When a vacuum pump is vented, nothing holds the glass flask on its inlet separator. We need a clip that does, fitted from the side by hand and taken off to empty the flask.

The flask hangs on an S35 ball joint at the end of the separator's plastic neck. Above the ball the neck has a groove 32 mm in diameter and 1.5 mm high; its lower flank is the datum. Below the groove the neck is 34.9 mm across. The separator's 59 mm body begins 3 mm above the datum. The flask's socket has a shoulder underneath, 17.7 to 20.2 mm below the datum, because customers' flasks vary. Allow 32 mm for the flask's neck under that shoulder.

A full flask weighs up to 10 N. Expect drips of solvent and dilute HCl, at 10 to 40 °C. One per pump, 1,500 a year.

The clip has to take up 2.5 mm of scatter between flasks and still press, so it is a spring: two forks joined by a spine, laser-cut and bent from 0.8 mm stainless spring strip.

The upper fork snaps into the groove. Its seat is 31.7 mm across, so it grips the 32 mm neck, and its mouth narrows to 30.9 mm, so it can't slide off unaided. A 1.5 mm slit runs from the seat round the upper bend and down the spine, which lets the prongs spread 1.1 mm on the way in.

The lower fork has a 32 mm slot for the flask's neck. Unloaded, it sits 15.2 mm below the upper one, so the flask's shoulder bends it down by 2.5 to 5 mm and it always pushes up. Its tips turn down 2 mm to slip under the shoulder more easily. They end 17.2 mm below the datum, still 0.5 to 3 mm too high to pass under it, so the fork has to be pressed down by hand as the clip goes on.

The spine's bends have a 3.2 mm inside radius, four thicknesses, because hard strip cracks in tight bends. The holding force is to be tested, and so is the steel under drips of HCl, which can pit it.

CAD program (build123d, mm):

```python
"""Flask clip. z points up; the origin is on the neck's axis, at mid-thickness of the upper fork, 0.4 mm above the groove's lower flank."""

from itertools import pairwise
from math import atan2, copysign, degrees, tan
from build123d import *

CUT = Mode.SUBTRACT
CLIP_T = 0.8
CLIP_GROOVE_D = 32


class Folds:
    """Sheet whose middle follows (y, z) corners. Each bend is (start, end, angle) along the flat's y."""

    def __init__(self, t, radius, k, *corners):
        self.t, self.radius, self.k, self.bends, self.runs = t, radius, k, [], [0]
        legs = [Vector(b) - Vector(a) for a, b in pairwise(corners)]
        for a, b in pairwise(legs):
            angle = atan2(a.cross(b).Z, a.dot(b))
            setback = (radius + t / 2) * tan(abs(angle) / 2)
            start = self.runs[-1] + a.length - setback
            end = start + abs(angle) * (radius + k * t)
            self.bends.append((start, end, degrees(angle)))
            self.runs.append(end - setback)  # where each leg counts from
        self.length = self.runs[-1] + legs[-1].length
        self.place = Pos(0, *corners[0]) * Rot(degrees(atan2(legs[0].Y, legs[0].X)), 0, 0)

    def fold(self, flat):
        rest, place, parts = extrude(flat, self.t / 2, both=True), self.place, []
        for start, end, angle in self.bends:
            side = copysign(1, angle)
            centre = side * (self.radius + self.t / 2)
            leg = split(rest, Plane.ZX.offset(start), Keep.BOTTOM)
            rest = split(rest, Plane.ZX.offset(end), Keep.TOP)
            bend = revolve(leg.faces().group_by(Axis.Y)[-1], Axis((0, start, centre), (side, 0, 0)), abs(angle))
            parts += [place * leg, place * bend]
            place = place * Pos(0, start, centre) * Rot(angle, 0, 0) * Pos(0, -end, -centre)
        with BuildPart() as sheet:
            add(parts + [place * rest])
        return sheet.part


PRONG_L, SPINE_Y, FORK_GAP, FORK_W, CLIP_W = 16, 34, 16, 32, 52
CLIP = Folds(CLIP_T, 4 * CLIP_T, 0.5, (-PRONG_L, -FORK_GAP - 2), (5 - PRONG_L, -FORK_GAP), (SPINE_Y, -FORK_GAP), (SPINE_Y, 0), (-PRONG_L, 0))


def clip_flat():
    middle, wide, throat = CLIP.length / 2, CLIP_W / 2, CLIP_GROOVE_D / 2 - 1.4
    with BuildSketch() as flat:
        Polygon((-wide, 0), (wide, 0), (wide, 26), (13, 44), (13, middle), (-13, middle), (-13, 44), (-wide, 26), align=None)
        mirror(about=Plane.ZX.offset(middle))
        SlotCenterToCenter(2 * PRONG_L, FORK_W, rotation=90, mode=CUT)  # the lower fork rides under a flask's socket, which bends it down 2.5 to 5
        with Locations((0, CLIP.length - PRONG_L)):  # the upper one snaps into the neck's groove
            Circle(CLIP_GROOVE_D / 2 - 0.15, mode=CUT)
            Polygon((-throat, 0), (throat, 0), (throat + 4, PRONG_L), (-throat - 4, PRONG_L), align=None, mode=CUT)
        with Locations((0, CLIP.length)):  # a slit down the spine lets its prongs spread
            SlotOverall(CLIP.length + 6, 1.5, rotation=90, mode=CUT)
        fillet(flat.vertices().group_by(Axis.Y)[0] + flat.vertices().group_by(Axis.Y)[-1], 2)
    return flat.sketch


result = CLIP.fold(clip_flat())
```
